The operator sets the saw's fixed jaw between 0 and 45° and needs a scale to read the angle, degree by degree.

Take the jaw's pivot as datum, with distances to the left and to the rear. At 0° the jaw's clamping face runs straight back, 36 mm left of the pivot. It crosses the bed's rear edge, which lies 190 mm behind the pivot, and the crossing moves left as the jaw turns. The angle is read where the face crosses this edge.

The scale sits on the edge's upright face. A flat is milled there from 14 to 263 mm left of the pivot, reaching 20 mm down from the bed's top. It has two M3 threads, 22 and 255 mm left of the pivot and 10 mm down. Stock slides over the bed, so nothing may stand above its top. Coolant and chips reach the scale daily. Annual quantity: 400.

The jaw's face crosses a straight edge, so equal angles do not give equal steps. Each mark stands 36 / cos a + 190 tan a left of the pivot. The first degree takes 3.3 mm and the last 7.4 mm, so every degree can be read by eye.

The marks run from 36 to 241 mm. A strip 245 mm long leaves about 20 mm beyond them at each end, and the screws sit there, clear of the marks. It is 18 mm high and ends 1 mm below the bed's top, out of the stock's way. Every fifth mark is 9 mm long, the others 5 mm. Without figures the operator would have to count the marks and could easily set the jaw 5° wrong, so every fifth mark has its angle engraved below it, from 0 to 45. The figures are 5 mm high and upright as seen from behind the saw. They stand in the 8 mm below the long marks, with 1.5 mm free above and below.

I use 1 mm aluminium sheet. One laser engraves the marks and figures 0.3 mm deep and cuts the outline, so they keep their places to the holes. The alloy resists coolant, and engraved marks do not wipe off.

The 3.4 mm holes let the strip shift 0.2 mm, which is 0.06° at square.

CAD program (FreeCAD, mm):

```python
"""Mitre scale.

x runs to the left, and the jaw's pivot lies at x = -666; the x values among the constants count to the right from the same origin.
y = 0 is the strip's top edge, 1 mm below the bed's top; z points to the rear, out of the milled flat.
"""

import FreeCAD as App
import Part
from FreeCAD import Vector
from math import cos, radians, tan

BED_W = 196
MITRE_SCALE_X, MITRE_SCALE_H = (405, 650), 18
FIXED_FACE_X = 630
FIXED_PIVOT = (666, -92)
MITRE = 45
CLEAR = {3: 3.4, 4: 4.5, 5: 5.5, 6: 6.6, 8: 9, 10: 11, 12: 13.5}
FIGURE_W, FIGURE_H, FIGURE_GAP, FIGURE_FOOT = 2.5, 5, 1, -16.5
FIGURE_WINDOWS = {  # x and y of what stays uncut in each figure's field, which leaves lines 0.5 wide
    "0": [((0.5, 2), (0.5, 4.5))],
    "1": [((0, 1), (0, 5)), ((1.5, 2.5), (0, 5))],
    "2": [((0, 2), (2.75, 4.5)), ((0.5, 2.5), (0.5, 2.25))],
    "3": [((0, 2), (2.75, 4.5)), ((0, 2), (0.5, 2.25))],
    "4": [((0.5, 2), (2.75, 5)), ((0, 2), (0, 2.25))],
    "5": [((0.5, 2.5), (2.75, 4.5)), ((0, 2), (0.5, 2.25))],
}

MITRE_SCREWS = [Vector(-x, -MITRE_SCALE_H / 2, 0) for x in (MITRE_SCALE_X[0] + 6, MITRE_SCALE_X[1] - 6)]


def block(x, y, z):
    """A box between two values on each axis."""
    return Part.makeBox(x[1] - x[0], y[1] - y[0], z[1] - z[0], Vector(x[0], y[0], z[0]))


def mitre_ticks():
    """Where the fixed jaw's face crosses the bed's rear edge at each degree."""
    face, edge = FIXED_FACE_X - FIXED_PIVOT[0], BED_W / 2 - FIXED_PIVOT[1]
    return [(FIXED_PIVOT[0] + face / cos(radians(a)) - edge * tan(radians(a)), 5 if a % 5 else 9) for a in range(MITRE + 1)]


def figures(x, angle):
    """The figures of an angle, side by side below its mark at x."""
    text, pitch, cuts = str(angle), FIGURE_W + FIGURE_GAP, []
    for k, figure in enumerate(text):
        cut = block((0, FIGURE_W), (0, FIGURE_H), (0.7, 1)).cut([block(*window, (0.7, 1)) for window in FIGURE_WINDOWS[figure]])
        cut.translate(Vector(x + (k - len(text) / 2) * pitch + FIGURE_GAP / 2, FIGURE_FOOT, 0))
        cuts.append(cut)
    return cuts


rule = block((-MITRE_SCALE_X[1], -MITRE_SCALE_X[0]), (-MITRE_SCALE_H, 0), (0, 1))
ticks = [block((-x - 0.15, -x + 0.15), (-1 - length, -1), (0.7, 1)) for x, length in mitre_ticks()]
holes = [Part.makeCylinder(CLEAR[3] / 2, 1, place) for place in MITRE_SCREWS]
numbers = [cut for a, (x, _) in enumerate(mitre_ticks()) if a % 5 == 0 for cut in figures(-x, a)]
rule = rule.cut(ticks + numbers + holes)

result = rule
Part.show(result)
```
